Background: the right wall of a 285 kg tracked robot's hull. Datum: ground under mid-hull; points are x aft/z up, in mm.

- Closes the end of a 5 mm belly sheet, bent at 8 mm inside radius, whose outside runs −425/371, −490/371, −540/318, −540/212, −415/70, 505/70, 548/129, 573/333.
- Deck top: z 383, falling 7° aft of x 162.
- Track drive: 92 mm housing at −487/254, six M6 on a 106 circle from 30°.
- Front wheel axle: four M8, ±23/±12 about −325/112.
- Bogie post: M8 at 50/147 and 80/147, M12 at 65/214.
- Idler rails: M6 at x 225, 308, 391, 474, z 83 and 159. Jack: M8 at 217/121, 235/121.
- Cable clips: M5 at 290/159, 430/159.
- M16×1.5 sockets: 174/331, 200/328, 225/325.
- Lifting: 12 mm shackle pin at −472/386, 1.4 kN.
- Rain and mud; 20 a year.

Everything that carries the track bolts to this wall, so it is one flat 10 mm plate, laser cut. Aluminium 5052 welds well to the belly sheet. At 20 a year a cutting program is the only tooling.

The lower corners have a 13 mm radius, the outside of the belly's bend (8 + 5), so the seam follows one line.

Housing, rails, clips and sockets screw into threads cut through the plate; 10 mm gives an M6 ten threads. Axle, post and jack get clearance holes of 9 and 13.5 mm, because their fastenings pass through the wall. The housing's opening is 92.5 mm, half a millimetre over its neighbour.

An ear rises to z 401 for the shackle. It leaves 8.75 mm of metal above the 12.5 mm hole: 1,400 / (2 × 8.75 × 10) = 8 MPa in shear.

The model, in build123d:

```python
"""Right hull side, drawn flat: X aft and Y up from the datum, Z inward from the wall's outer face."""

import math
from build123d import *

def polar(r, angle, centre=(0, 0)):
    return centre[0] + r * math.cos(math.radians(angle)), centre[1] + r * math.sin(math.radians(angle))


def ring(r, count, start=0, centre=(0, 0)):
    return [polar(r, start + 360 * k / count, centre) for k in range(count)]


def grid(xs, ys):
    return [(x, y) for x in xs for y in ys]


def four(dx, dy, centre=(0, 0)):
    return grid((centre[0] - dx, centre[0] + dx), (centre[1] - dy, centre[1] + dy))


def on(z, points, up=1):
    """Spots for holes and screws on a face at height z that looks up or down."""
    return [Pos(*p[:2], z) * Rot(0 if up > 0 else 180, 0, 0) for p in points]


def seen(frame, spot, other):
    """A spot of one frame in the coordinates of another."""
    return tuple((other.inverse() * frame * Pos(*spot)).position)[:2]


CLEAR = {3: 3.4, 4: 4.5, 5: 5.5, 6: 6.6, 8: 9, 10: 11, 12: 13.5}
SIDE = Plane.XZ.location
SIDE_T = 10
BELLY_T = 5
BELLY_R = 8
DECK_Z, DECK_T, BELLY_Z = 383, 12, 70
LEDGE_Z = DECK_Z - DECK_T
RIDGE_X = 162
REAR_FALL = 7
REAR_L = 414
REAR = SIDE * Pos(RIDGE_X, DECK_Z) * Rot(0, 0, -REAR_FALL)  # the side view, turned with the rear deck
BELLY = [(-425, LEDGE_Z), (-490, LEDGE_Z), (-540, 318), (-540, 212), (-415, BELLY_Z), (505, BELLY_Z),
         seen(REAR, (REAR_L, -205), SIDE), seen(REAR, (REAR_L, 0), SIDE)]
LIFTING_EYE = (-472, 386)
SIDE_CLIPS = {"left": {"panel": (270, 410), "plus": (290, 430)}, "right": {"minus": (290, 430)}}  # behind the upper tensioner rails
SWITCH_BOX = (88, -70)
SWITCH_BOX_SCREWS = grid((-56, 56), (-10,))
SIDE_SOCKETS = grid((18, 44, 70), (-50,))
SPROCKET, ROAD_WHEEL, IDLER = (-487, 254, 72), (-325, 112, 97), (450, 121, 90)
BOGIE = (65, 85)
POST_BOLT = 129
POST_SCREWS = grid((-15, 15), (62,))
HOUSING_D = 92
HOUSING_SCREWS = ring(53, 6, 30)
AXLE_SCREWS = four(23, 12)
RAIL_Y = 38
RAIL_SCREW_X = (225, 308, 391, 474)
JACK_SCREWS = grid((217, 235), (0,))
DOWN = (Align.CENTER, Align.CENTER, Align.MAX)


def outline(points):
    """A polygon; a third number rounds that corner."""
    with BuildSketch() as sketch:
        Polygon(*[p[:2] for p in points], align=None)
        for p in points:
            if len(p) > 2:
                fillet(sketch.vertices().sort_by_distance((*p[:2], 0))[0], p[2])
    return sketch.sketch


def slab(sketch, z0, z1, plane=Plane.XY, mode=Mode.ADD):
    extrude(plane.offset(z0) * sketch, z1 - z0, dir=plane.z_dir, mode=mode)


def drilled(spots, d, depth):
    with Locations(*spots):
        Cylinder(d / 2, depth, align=DOWN, mode=Mode.SUBTRACT)


hand = "right"

with BuildPart() as side:
    top = [(RIDGE_X, DECK_Z), (-457, DECK_Z), (-457, 401, 10), (-484, 401, 10), (-500, 364)]
    slab(outline([*top, *[(*p, BELLY_R + BELLY_T) for p in BELLY[2:-1]], BELLY[-1]]), 0, SIDE_T)
    drilled(on(SIDE_T, [LIFTING_EYE]), 12.5, SIDE_T)
    drilled(on(SIDE_T, [SPROCKET]), HOUSING_D + 0.5, SIDE_T)
    threads = [(SPROCKET[0] + x, SPROCKET[1] + y) for x, y in HOUSING_SCREWS] + grid(RAIL_SCREW_X, (IDLER[1] - RAIL_Y, IDLER[1] + RAIL_Y))
    drilled(on(SIDE_T, threads), 6, SIDE_T)
    bolts = [(c[0] + x, c[1] + y) for c, points in ((ROAD_WHEEL, AXLE_SCREWS), (BOGIE, POST_SCREWS), ((0, IDLER[1]), JACK_SCREWS)) for x, y in points]
    drilled(on(SIDE_T, bolts), CLEAR[8], SIDE_T)
    drilled(on(SIDE_T, [(BOGIE[0], BOGIE[1] + POST_BOLT)]), CLEAR[12], SIDE_T)
    drilled(on(SIDE_T, grid(sum(SIDE_CLIPS[hand].values(), ()), (IDLER[1] + RAIL_Y,))), 5, SIDE_T)
    if hand == "left":
        drilled(on(SIDE_T, [seen(REAR * Pos(*SWITCH_BOX), p, SIDE) for p in SWITCH_BOX_SCREWS]), CLEAR[6], SIDE_T)
        drilled(on(SIDE_T, [seen(REAR * Pos(*SWITCH_BOX), (-30, -4), SIDE)]), 18, SIDE_T)
    else:
        drilled(on(SIDE_T, [seen(REAR, p, SIDE) for p in SIDE_SOCKETS]), 16, SIDE_T)

result = side.part
```
